Two telescopic stays hold up a rover's camera frame, which users set upright or at two forward leans. This is the inner, sliding member.

- Stay length between eye centres: 924, 796 or 668 mm.
- Lower eye: a rod end with M12 male thread, 20 mm of it entering; its centre lies 34 mm beyond this piece's end.
- Outer tube: bore 20.4 mm, open for 466 mm from its mouth. One M6 screw crosses it 11 mm from the mouth.
- The upper eye's centre is 519 mm beyond that screw.
- Load: 0.4 kN push or pull, from shocks on a 15 kg frame.
- Changed by hand in the field, in dust, with one key and no loose nuts.
- Quantity: six a year.

The three lengths fix the cross holes. Taking 34 and 519 mm off each leaves 371, 243 and 115 mm from the lower end.

The rod is 20 mm 6061 bar, sawn, then drilled and tapped in a jig. That diameter slides in the 20.4 mm bore with little shake and needs no turning. Being solid, it holds the threads itself: M6 across at each setting, so there is no nut to lose, and M12 in the end, 26 mm deep for the rod end's 20.

The length is 520 mm. At the longest setting 160 mm still lie inside the tube, eight diameters, which keeps the stay straight. At the shortest, 416 mm are inside, and 50 mm remain before the tube's closed part.

The load is light: 0.4 kN on an M6 screw's 18 mm² core is 22 MPa.

The model, in build123d:

```python
"""Stay rod."""

import math
from build123d import *

PITCH = {2.5: 0.45, 3: 0.5, 4: 0.7, 5: 0.8, 6: 1, 8: 1.25, 10: 1.5, 12: 1.75, 16: 1.5, 20: 1.5, 24: 1.5}
BEAM_H = 190
BEAM_Z = 315
BEAM_TOP = BEAM_Z + BEAM_H
LUG_RISE = 24
ROD_END_NECK = 28
THIN_NUT = 6
TUBE_D = 50
GANTRY_Y = 461
STAY_TOP, STAY_FOOT = (GANTRY_Y - TUBE_D / 2 - LUG_RISE, 1326), (-55, BEAM_TOP + LUG_RISE)
STAY_L = math.dist(STAY_TOP, STAY_FOOT)
STAY_ROD_D = 20
STAY_ROD_L = 520
STAY_TUBE_L = 490
STAY_PLUG_HEAD = 6
STAY_COLLAR = (38, 22)
STAY_PIN = STAY_L - 2 * (ROD_END_NECK + THIN_NUT) - STAY_PLUG_HEAD - STAY_TUBE_L + STAY_COLLAR[1] / 2  # along the rod
STAY_STEP = 128
SUB = Mode.SUBTRACT
ON_FLOOR = (Align.CENTER, Align.CENTER, Align.MIN)


def spots(side, level, points):
    """Places on the face that looks along `side`; points are (y, z), (x, z) or (x, y)."""
    axis = "XYZ".index(side[1])
    normal = [int(side[0] + "1") * (k == axis) for k in range(3)]
    along = (0, 1, 0) if axis == 0 else (1, 0, 0)
    return [Location(Plane((*p[:axis], level, *p[axis:]), along, normal)) for p in points]


def drill(places, d, depth, lead_in=0):
    with Locations(*places):
        Cylinder(d / 2, depth, align=(Align.CENTER, Align.CENTER, Align.MAX), mode=SUB)
        if lead_in:
            Cone(d / 2 - lead_in, d / 2 + lead_in, 2 * lead_in, align=(Align.CENTER, Align.CENTER, Align.MAX), mode=SUB)


def tap(places, m, depth):
    """A blind thread, and the core hole that runs on past it."""
    drill(places, m, depth)
    drill(places, round(m - PITCH[m] + 0.01, 1), depth + 2.5 * PITCH[m])


def rod(d, z0, z1, at=(0, 0), mode=Mode.ADD):
    with Locations((*at, z0)):
        Cylinder(d / 2, z1 - z0, align=ON_FLOOR, mode=mode)


with BuildPart() as part:
    rod(STAY_ROD_D, 0, STAY_ROD_L)
    tap(spots("-Z", 0, [(0, 0)]), 12, 26)
    # the first hole holds the camera frame upright, the second leans it 16 degrees forward; the last, 31 degrees, is for work without
    # the rover's arm
    drill(spots("+X", STAY_ROD_D / 2, [(0, STAY_PIN - k * STAY_STEP) for k in range(3)]), 6, STAY_ROD_D)

result = part.part
```
